- The rear half of a toy traffic light's mast. With the front half it encloses a lamp board in the head and four 0.8 mm wires down the post.
- Datum: the post's seat, on the centreline, at the joint face; depth counts backwards.
- Front half's outline at the joint: post 6 mm wide; head 17 wide, from 30 to 70 high, with a 2.5 arch above.
- Lamp board: its back face is 2.6 deep, and it must be pressed forward around two points 44 and 56 high.
- At those points, tapping screws 2.2 x 6.5, heads 4.2 x 1.8, enter the front half's pilots, which begin 2.4 deep. No head may stand proud.
- The plinth's socket is 5.9 square at the seat. Below it a slot 5.9 wide, reaching 2.2 deep on this half's side, runs down 4.5 to an open underside, where its draft has narrowed it to 5.74 wide and 2.12 deep.
- The light is lifted by its head with about 12 N, half through this part.
- It must go into the plinth without a tool. 5,000 a year.

This half is moulded in ABS and parted on its joint face, so head, post and legs all open the same way.

The head is 6 mm deep with 1.5 mm walls. The post's channel is 3.6 mm wide and 1.8 mm deep, enough for four wires side by side. The post is 6 mm wide and presses into the 5.9 mm seat without rattle.

Two legs continue below the post. Their barbs pass the slot and catch under it with 0.25 mm of play. Each leg is 1 mm thick and bends about 0.5 mm over 4.75 mm: 1.5 x 1 x 0.5 / 4.75² = 3.3% strain, acceptable because it is normally pushed in once. Each carries about 3 N when the light is lifted.

Two 7 mm bosses reach forward to the lamp board and clamp it. Counterbores 4.6 mm wide and 1.8 mm deep take the screw heads flush, and 1.6 mm of plastic remains under each head.

The part in CadQuery (millimetres):

```python
"""Mast back. The post's seat, the brief's datum, is at y = 38; height runs along +y and depth along +z."""

import cadquery as cq

WALL = 1.5
DRAFT = 1
LATCH_PLAY = 0.25
BARB_H = 1.8
SCREW_HOLE = 2.4
POST, POST_WALL, POST_FOOT = 6, 1.2, 38
LEG_T = 1
LEG_W = 1.9
LEG_BARB = 0.55
LEG_CATCH = 33.5
HEAD_W, HEAD_HALF, HEAD_FROM, HEAD_TO, HEAD_ARCH = 17, 6, 68, 108, 2.5
MAST_SCREWS, MAST_SCREW_SEAT = [(0, 82), (0, 94)], 4.2  # from behind, their heads flush
MAST_BOSS = 7
MAST_COUNTERBORE = 4.6
LAMP_STRIP_Z = -2.6


def rod(diameter, start, end, taper=0):
    """Circles at the mast's screws, extruded from height start down to height end, narrowing by taper."""
    plane = cq.Plane(origin=(0, 0, start), xDir=(1, 0, 0), normal=(0, 0, -1))
    return (
        cq.Workplane(plane)
        .pushPoints([(x, -y) for x, y in MAST_SCREWS])
        .circle(diameter / 2)
        .extrude(start - end, taper=taper)
    )


def head_outline(wall):
    half = HEAD_W / 2 - wall
    return (
        cq.Sketch()
        .segment((-half, HEAD_TO - wall), (-half, HEAD_FROM + wall))
        .segment((half, HEAD_FROM + wall))
        .segment((half, HEAD_TO - wall))
        .arc((half, HEAD_TO - wall), (0, HEAD_TO + HEAD_ARCH - wall), (-half, HEAD_TO - wall))
        .assemble()
        .vertices()
        .fillet(0.8)
        .reset()
    )


def mast_room():
    """The hollow of a mast half: the head's, and the wires' way down the post."""
    reach = HEAD_FROM + 2 * WALL
    way_down = (
        cq.Workplane("XY")
        .center(0, (reach + POST_FOOT) / 2)
        .rect(POST - 2 * POST_WALL, reach - POST_FOOT)
        .extrude(POST / 2 - POST_WALL)
    )
    return (
        cq.Workplane("XY")
        .placeSketch(head_outline(WALL))
        .extrude(HEAD_HALF - WALL, taper=DRAFT)
        .union(way_down)
    )


def mast_half():
    """Half of head and post, lying on its joint face with the head toward +y."""
    back, catch = POST / 2 - POST_WALL, LEG_CATCH - LATCH_PLAY
    face, tip = back + LEG_T, catch - BARB_H
    head = (
        cq.Workplane("XY")
        .placeSketch(head_outline(0))
        .extrude(HEAD_HALF, taper=DRAFT)
        .faces(">Z")
        .edges()
        .fillet(0.5)
    )
    post = (
        cq.Workplane("XY")
        .center(0, (HEAD_FROM + 1 + POST_FOOT) / 2)
        .rect(POST, HEAD_FROM + 1 - POST_FOOT)
        .extrude(POST / 2)
    )
    leg = (
        cq.Workplane("XY")
        .polyline([
            (back, POST_FOOT),
            (back, tip),
            (face, tip),
            (face + LEG_BARB, catch - 0.4),
            (face + LEG_BARB, catch),
            (face, catch),
            (face, POST_FOOT),
        ])
        .close()
        .extrude(LEG_W)
    )
    return head.union(post).cut(mast_room()).union(leg).union(leg.mirror("YZ"))


result = (
    mast_half()
    .union(rod(MAST_BOSS, HEAD_HALF - WALL, -LAMP_STRIP_Z, DRAFT))
    .cut(rod(SCREW_HOLE, HEAD_HALF, -LAMP_STRIP_Z))
    .cut(rod(MAST_COUNTERBORE, HEAD_HALF, MAST_SCREW_SEAT, DRAFT))
)
```
